Dirt and wet grass must stay off a mower's wheel nut, yet a dealer must reach it with a screwdriver and a spanner. Design the cover.

Datum: the wheel's outer face, on its axis.

- The nut sits in a round pocket 24 mm deep, 62 mm across at its floor and 62.6 mm just inside the mouth.
- At the floor the pocket wall has two openings, opposite each other, 10 mm wide and 3.1 mm high.
- The axle, 12 mm thick, ends 5 mm below the face; the nut, 21 mm over its corners, ends 7 mm below.
- Stand no more than 1 mm proud, since the bodywork is close.

It gets sun, knocks from edging stones and a few removals in its life. Quantity: 20,000 a year.

The two openings at the pocket's floor invite a snap fit. The cap is a shallow cup with a skirt that reaches the floor, 61.8 mm across, so it centres itself with 0.1 mm to spare at each side.

Two barbs, 6 mm wide, stand 0.6 mm out from the skirt's foot and spring into the openings. Their backs slope at 45°: they hold against shaking, but let go when the cap is prised. Polypropylene suits this, as the 2 mm skirt has to go slightly oval each time without cracking. It must be a black grade with UV stabiliser, since plain polypropylene turns brittle in the sun.

A notch about 7.5 mm wide in the rim, a quarter turn from the barbs, lets a screwdriver in under the face. The face is about 2 mm thick, clears the axle's end by 3.3 mm and stands only 0.5 mm proud.

The notch cuts right through the skirt, and by itself would let dirt and wet grass in to the nut by a window about 7 mm wide and 3.4 mm high. So a wall about 1.2 mm thick boxes in the notch inside the cup, from the face down to the pocket's floor, with room 9 mm wide and about 4.5 mm deep behind the skirt for the screwdriver's tip. The box stands a quarter turn from the barbs: it stiffens the skirt on that side, but leaves it free to give at the barbs.

It is injection moulded, with the mould parting through the barbs. A finger of the cavity forms the notch and the core forms the box behind it, so no slide is needed.

The model, in CadQuery:

```python
"""Hub cap."""

import cadquery as cq

SHUT_OFF = 5
CAP_R = 31
POCKET = 24


def profile(points):
    """A half section (radius, z), to be revolved about z."""
    return cq.Workplane("XZ").polyline(points).close()


def rib(y, length, width, z0, z1, draft=0.55):
    """A rib, pad or slot, length by width at z0, that narrows by the draft toward z1."""
    plane = cq.Plane(origin=(0, y, z0), xDir=(1, 0, 0), normal=(0, 0, z1 - z0))
    return cq.Workplane(plane).rect(length, width).extrude(abs(z1 - z0), taper=draft)


def pry_notch():
    """Takes a screwdriver's blade under the cap's face."""
    return rib(CAP_R, 8, 7, 2, -6, SHUT_OFF)


def pry_box():
    """Walls off the notch from the nut, down to the pocket's floor, with room for the screwdriver's tip."""
    box = rib(CAP_R - 5, 11.4, 6.4, -2, -POCKET)
    return box.cut(rib(CAP_R - 3, 9, 8, -POCKET, 0))  # open toward the skirt, which closes the box


r = CAP_R - 0.1
cap = profile([(0, 0.5), (r - 5, 0), (r - 1.5, -0.6), (r - 0.3, -2), (r, 2 - POCKET), (r - 0.3, -POCKET), (r - 1.8, -POCKET), (r - 2.3, -2.6), (0, -1.7)]).revolve(360, (0, 0), (0, 1))

# barbs, with backs of 45 degrees that let go when the cap is prised
barb = profile([(r - 1, 0.2 - POCKET), (r - 0.3, 0.2 - POCKET), (r + 0.6, 1.9 - POCKET), (r + 0.6, 2.5 - POCKET), (r - 0.4, 3.5 - POCKET), (r - 1, 3.5 - POCKET)]).extrude(3, both=True)
for turn in (0, 180):
    cap = cap.union(barb.rotate((0, 0, 0), (0, 0, 1), turn))

result = cap.union(pry_box()).cut(pry_notch())
```
